- Encloses the motor beside a ball launcher's head, and keeps the head on the barrel while letting it turn.
- Datum: tube axis under the wheel; x forwards, y towards the motor, z towards the wheel.
- Head tube: 52 mm outside, along x.
- PVC mounting block on the tube: 47.5 mm wide, z from -28.8 to 61.8 mm at y = 12 mm, tapering 1 degree a side to y = 31 mm. The box is fixed to it.
- Motor: 28 mm across at z = 41.5 mm, reaching with its terminals to y = 55 mm; its 3 mm lead leaves downwards.
- Wheel: occupies y = -7 to 7 mm.
- Barrel inside the tube: 48 mm across, with a groove 2.7 mm wide and 45 mm in diameter at x = -24.8 mm. The tube has a slot 3 x 14 mm over it, on the motor's side.
- Load: 20 N pull on the head. Yearly: 500.

A plain ABS project box from a running tool does for 500 a year; I cut it to fit. It is 52 x 95 mm at the mouth and 62 mm deep, with 2 mm walls and 1 degree of draft, so the block fits inside with about 0.2 mm all round. The mouth lies at y = 9.5 mm, clear of the wheel. Behind the terminals some 14 mm remain for the lead to bend.

The box straddles the tube, so both end walls get a cut of 26.3 mm radius, 0.3 mm over the tube. In the rear wall I leave a tongue standing, 8 mm wide, that reaches in to y = 23 mm. It passes through the tube's slot and enters the barrel's groove by up to 1 mm. The 2 mm wall turns freely in the 2.7 mm groove, and 20 N on about 7 mm² is 3 MPa. Its roots have 2.2 mm radii against cracking.

Five side screws hold the box to the block, one of them close beside the tongue. A 6 mm hole takes the lead's grommet.

CAD program (build123d, mm):

```python
"""Motor box. Straddles the head tube; the key left in its rear wall runs in the barrel's groove and keeps the head on."""

from collections import namedtuple
from math import radians, tan
from build123d import *

PITCH = {2.5: 0.45, 3: 0.5, 4: 0.7, 5: 0.8}
ST29_CLEAR = 3.2
DRAFT = 1  # of the box's walls, degrees a side
WALL = 2
SOCKET_D = 52
KEY_W = 8
KEY_Y = 23
KEY_ROOT_R = 2.2
BOX_W, BOX_Z, BOX_Y, BOX_DEEP, BOX_R, BOX_EDGE = 52, (-31, 64), 9.5, 62, 4, 3
BOX_SCREWS = [*[(s, y, z) for s in (-1, 1) for y, z in ((15.5, 33), (19, -24.5))], (-1, 27.5, -12)]  # side, y, z; the last stands beside the key
BOX_LEAD_Y, GROMMET_HOLE, BOX_SADDLE_R = 48, 6, SOCKET_D / 2 + 0.3
UP = (0, 0, 1)
FORE = (1, 0, 0)
AFT = (-1, 0, 0)
FAR = (0, 1, 0)
ON_BASE = (Align.CENTER, Align.CENTER, Align.MIN)
Drilling = namedtuple("Drilling", "at way d depth thread reamed", defaults=[0, False])


def frame(at, way):
    """The place whose z axis points along way."""
    return Plane(at, z_dir=way).location


def drill(holes):
    """Cuts plain and tapped holes into the part that is being built."""
    for h in holes:
        with Locations(frame(h.at, h.way)):
            Cylinder((h.d - PITCH[h.d] if h.thread else h.d) / 2, h.depth, align=ON_BASE, mode=Mode.SUBTRACT)
            if h.thread:
                Cylinder(h.d / 2, h.thread, align=ON_BASE, mode=Mode.SUBTRACT)


def drafted(width, height, r, z0, z1, slope, plane=Plane.XY):
    """Two sections to loft: a rounded rectangle at z0 that grows by slope a side up to z1."""
    sections = []
    for z in (z0, z1):
        grow = (z - z0) * slope
        with BuildSketch(plane.offset(z)) as sketch:
            RectangleRounded(width + 2 * grow, height + 2 * grow, r + grow)
        sections.append(sketch.sketch)
    return sections


BOX_SLOPE = tan(radians(DRAFT))
BOX_MOUTH = Plane((0, 0, sum(BOX_Z) / 2), x_dir=FORE, z_dir=FAR)
BOX_HOLES = [*[Drilling((s * BOX_W / 2, y, z), (-s, 0, 0), ST29_CLEAR, 4) for s, y, z in BOX_SCREWS],
             Drilling((0, BOX_LEAD_Y, BOX_Z[0]), UP, GROMMET_HOLE, 6)]


def motor_box_envelope():
    with BuildPart() as body:
        loft(drafted(BOX_W, BOX_Z[1] - BOX_Z[0], BOX_R + 1, BOX_Y, BOX_Y + BOX_DEEP, -BOX_SLOPE, BOX_MOUTH))
        fillet(body.edges().group_by(Axis.Y)[-1], BOX_EDGE)
    return body.part


def motor_box_moulding():
    """The plain project box, before it is cut and drilled."""
    with BuildPart() as box:
        add(motor_box_envelope())
        with BuildPart(mode=Mode.SUBTRACT) as room:
            loft(drafted(BOX_W - 2 * WALL, BOX_Z[1] - BOX_Z[0] - 2 * WALL, BOX_R + 1 - WALL, BOX_Y, BOX_Y + BOX_DEEP - WALL, -BOX_SLOPE, BOX_MOUTH))
            fillet(room.edges().group_by(Axis.Y)[-1], BOX_EDGE - WALL)
    return box.part


def box_saddle(keyed):
    """The cut for the head tube, on the YZ plane."""
    with BuildSketch() as sketch:
        Circle(BOX_SADDLE_R)
        if keyed:
            with Locations((KEY_Y, 0)):
                Rectangle(KEY_W, KEY_W, align=(Align.MIN, Align.CENTER), mode=Mode.SUBTRACT)
            fillet(sketch.vertices().group_by(Axis.X)[-1], KEY_ROOT_R)
    return sketch.sketch


with BuildPart() as box:
    add(motor_box_moulding())
    for way in (FORE, AFT):
        extrude(Plane.YZ * box_saddle(way == AFT), BOX_W, dir=way, mode=Mode.SUBTRACT)
    drill(BOX_HOLES)

result = box.part
```
